Under the moving plate of a cryogenic stage hangs a bar that carries a ball rail and the sensor's wiper. It travels ±1.5 along x. Sizes are in mm at mid travel: x from the stage's centre, y from the groove's, z from the ball row.

- Plate: bonding groove 3 wide, z 3 to 3.5.
- Zirconia rail, 0.8 thick, 4.96 high, x −7.5 to 6.8: back bonded at y −0.7, centred on z 0. Its back edges have 0.2 chamfers. Balls push it towards +y with 10 N.
- Drive clamp: bonded at y 1.5, z 1 to 3.
- Wiper: bonded underneath at z −3.5, x −6.5 to −4.5, insulated from the plate.
- Fixed solder joints and leads, from x 1.2 on: stay above z −3.2.
- Live piezo stack, 200 V: from y 2.25; its live lead runs at y 1.95.
- Actuator's fixed flange: from y 1.65, x 5.6 to 8.

It sees 1 K to 127 °C, vacuum, 30 T. We need 300 a year.

The bar has to insulate the wiper, stand beside a live stack and shrink with a zirconia rail. Zirconia does all three and is not magnetic. The bar is milled from a pressed blank while green, then fired. Firing changes its size, so the outside and the rail's recess are diamond ground.

It is 2.96 wide, which leaves 0.02 a side for epoxy in the plate's groove, and 15 long, so the rail is backed over its whole length. The recess is 5 high, with 0.02 above and below the rail. Its inner corners keep 0.2 chamfers, since a grinding wheel cannot leave them sharp.

Behind the recess 2.18 remains. With 10 N acting 2.5 below the recess's top, that section sees 25 / (15 × 2.18²/6) = 2 MPa.

Underneath, a relief 0.4 deep runs from x −0.5 to the plus end. At full plus travel it starts at x 1.0, still short of the solder joints.

CAD program (build123d, mm):

```python
"""Slide bar."""

from build123d import *

GLUE = 0.04
BAR_L, BAR_W, BAR_H = 15, 3, 7
RELIEF_L, RELIEF_H = 8, 0.4  # clears the sensor's solder joints
RAIL_H = 5
RAIL_T = 0.8
RAIL_CHAMFER = 0.2  # left in the recess's inner corners; the rail's back edges are chamfered to clear it
FROM_X = (Align.MIN, Align.CENTER)
STANDING = (Align.CENTER, Align.CENTER, Align.MIN)

with BuildPart() as bar:
    with BuildSketch(Plane.YZ) as section:
        Rectangle(BAR_W - GLUE, BAR_H)
        with Locations((-BAR_W / 2, 0)):
            Rectangle(RAIL_T, RAIL_H, align=FROM_X, mode=Mode.SUBTRACT)
        chamfer(section.vertices().group_by(Axis.X)[1], RAIL_CHAMFER)
    extrude(amount=BAR_L / 2, both=True)
    with Locations(((BAR_L - RELIEF_L) / 2, 0, -BAR_H / 2)):
        Box(RELIEF_L, BAR_W, RELIEF_H, align=STANDING, mode=Mode.SUBTRACT)

result = bar.part
```
